Nine M12 screws clamp a live steel hub to a drive and must not touch it electrically. They stand in three groups, and each group needs insulation between the hub's top and a steel washer plate.

From the hub's axis, for one group:
- Screws on a 70 mm radius, at −25°, 0° and 25°, each in an insulating collar of Ø15.8 that ends 2.5 mm above the hub.
- The washer plate is 28 mm wide, follows the same arc and has round ends about the outer screws.
- A steel collar inside, live like the hub and 4 mm high, reaches radius 53; a recess wall outside stands at radius 92.
- Each screw pulls with 21 kN, permanently.

Conductive brush dust may settle here. 300 a year.

Three screws press with 63 kN on whatever lies under the washer plate, for years. Softer plastics would creep and let the screws go slack, so I use phenolic laminate. The plate bears on about 1,720 mm² once the holes are taken off, which makes 36 MPa.

One curved strip for three screws gives far more area than three separate washers. It follows the 70 mm arc and is 33 wide, so it shows 2.5 mm beyond the washer plate all round. Outside and at the ends, dust must then bridge 5.5 mm to reach the hub. Inside, 3 mm takes it to the live collar, no more than with a strip cut flush, so that is where it will bridge first. The strip still clears the inner collar by 0.5 and the outer wall by 5.5.

At 3 mm thick it stands just above the screws' collars, so the clamping force goes into the strip and not into them. The three holes are Ø16, free on the collars. It is milled from sheet.

CAD program (CadQuery, mm):

```python
"""Insulating strip."""

from math import cos, radians, sin
import cadquery as cq


def polar(radius, angle):
    return radius * cos(radians(angle)), radius * sin(radians(angle))


def circle_of(diameter, angles):
    return [polar(diameter / 2, a) for a in angles]


def spaced(count, first=0):
    return [first + 360 * k / count for k in range(count)]


OUTPUT_BOLT_SPREAD = 25
OUTPUT_ANGLES = [group + k * OUTPUT_BOLT_SPREAD for group in spaced(3) for k in (-1, 0, 1)]
OUTPUT_CIRCLE = 140  # hollow cycloidal reducer, size 100C
COLLAR_HOLE = 16
STRIP_W = 33
STRIP_T = 3

TABLE_BOLTS = circle_of(OUTPUT_CIRCLE, OUTPUT_ANGLES)
width = STRIP_W
thickness = STRIP_T
hole = COLLAR_HOLE

inner = (OUTPUT_CIRCLE - width) / 2
outer = (OUTPUT_CIRCLE + width) / 2

plate = (
    cq.Workplane("XY")
    .moveTo(*polar(outer, -OUTPUT_BOLT_SPREAD))
    .threePointArc((outer, 0), polar(outer, OUTPUT_BOLT_SPREAD))
    .tangentArcPoint(polar(inner, OUTPUT_BOLT_SPREAD), relative=False)
    .threePointArc((inner, 0), polar(inner, -OUTPUT_BOLT_SPREAD))
    .tangentArcPoint(polar(outer, -OUTPUT_BOLT_SPREAD), relative=False)
    .close()
    .pushPoints(TABLE_BOLTS[:3])
    .circle(hole / 2)
    .extrude(thickness)
)

result = plate
```
